Four of these carry the propellers of each drone, 800,000 a year. Take z up from the underside of the motor pod.

A plastic wheel with a 1.62 mm bore sits on the shaft from z 1.9 to 4.3. Two bronze bushes, bore 1.54 mm, support it at z 4.5 to 7.5 and z 20.8 to 23.8. A plastic propeller hub starts at z 24, with a bore 4.5 mm deep that has two flats 1.1 mm apart and is 1.37 mm across its round. The pod's floor is at z 0.9.

The shaft is pushed up through both bushes with the wheel already on it, and the hub is pressed on afterwards from above against an anvil. In flight the hub pulls up with 0.35 N and takes 3.8 mN m at 8,700 rpm. Neither wheel nor hub may creep along or slip round.

Lift wants to pull the shaft out of its wheel, so it has a head: 2.6 mm across and 0.6 thick, below the wheel. The anvil bears there too. A head on wire is cold-heading work, and at 800,000 a year turning would waste metal and time.

Above the head a knurled seat of 1.7 mm bites into the wheel's bore. The journal is 1.5 mm, ground after hardening so that it runs smoothly in the bushes. The hub's end must pass through them first, so it is only 1.4 mm over its knurl. Two flats, 1.1 mm apart, turn the hub while the knurl keeps it from lifting off. The last 0.4 mm tapers to find the bore.

The steel is 23MnB4, which heads well and can be hardened. Overall length is 27.2 mm.

CAD program (FreeCAD, mm):

```python
"""Rotor shaft. Its z is the pod's. The seats of gear and hub are knurled."""

import FreeCAD as App
import Part
from FreeCAD import Vector

PLAY = 0.2
GEAR_Z = 1.9
GEAR_HUB_L = 2.4
SHAFT_D, SHAFT_SEAT_D, SHAFT_HEAD_D, SHAFT_HEAD_L, SHAFT_FLATS, SHAFT_FLATS_L = 1.5, 1.7, 2.6, 0.6, 1.1, 4.5
SHAFT_END_D = 1.4
BUSH_FLANGE_L = 0.5
POD_TOP = 23.3
HUB_Z = POD_TOP + BUSH_FLANGE_L + PLAY


def shaft_end(root, tip):
    """The shaft's end: its two flats drive the hub, its knurl keeps the hub on against the lift."""
    r = SHAFT_END_D / 2
    pin = Part.makeCylinder(r, tip - 0.4 - root, Vector(0, 0, root))
    point = Part.makeCone(r, r - 0.2, 0.4, Vector(0, 0, tip - 0.4))  # pointed, to find the hub
    flats = Part.makeBox(SHAFT_FLATS, 2 * SHAFT_D, tip - root, Vector(-SHAFT_FLATS / 2, -SHAFT_D, root))
    return pin.fuse(point).common(flats)


low, seat_top = GEAR_Z - SHAFT_HEAD_L, GEAR_Z + GEAR_HUB_L - 0.5
head = Part.makeCylinder(SHAFT_HEAD_D / 2, SHAFT_HEAD_L, Vector(0, 0, low))
head = head.makeFillet(0.2, [e for e in head.Edges if isinstance(e.Curve, Part.Circle) and abs(e.CenterOfMass.z - low) < 1e-4])
seat = Part.makeCylinder(SHAFT_SEAT_D / 2, seat_top - GEAR_Z, Vector(0, 0, GEAR_Z))
taper = Part.makeCone(SHAFT_SEAT_D / 2, SHAFT_D / 2, 0.3, Vector(0, 0, seat_top))
rod = Part.makeCylinder(SHAFT_D / 2, HUB_Z - seat_top - 0.3, Vector(0, 0, seat_top + 0.3))
top = HUB_Z + SHAFT_FLATS_L
shaft = head.multiFuse([seat, taper, rod, shaft_end(HUB_Z, top)]).removeSplitter()

result = shaft
Part.show(result)
```
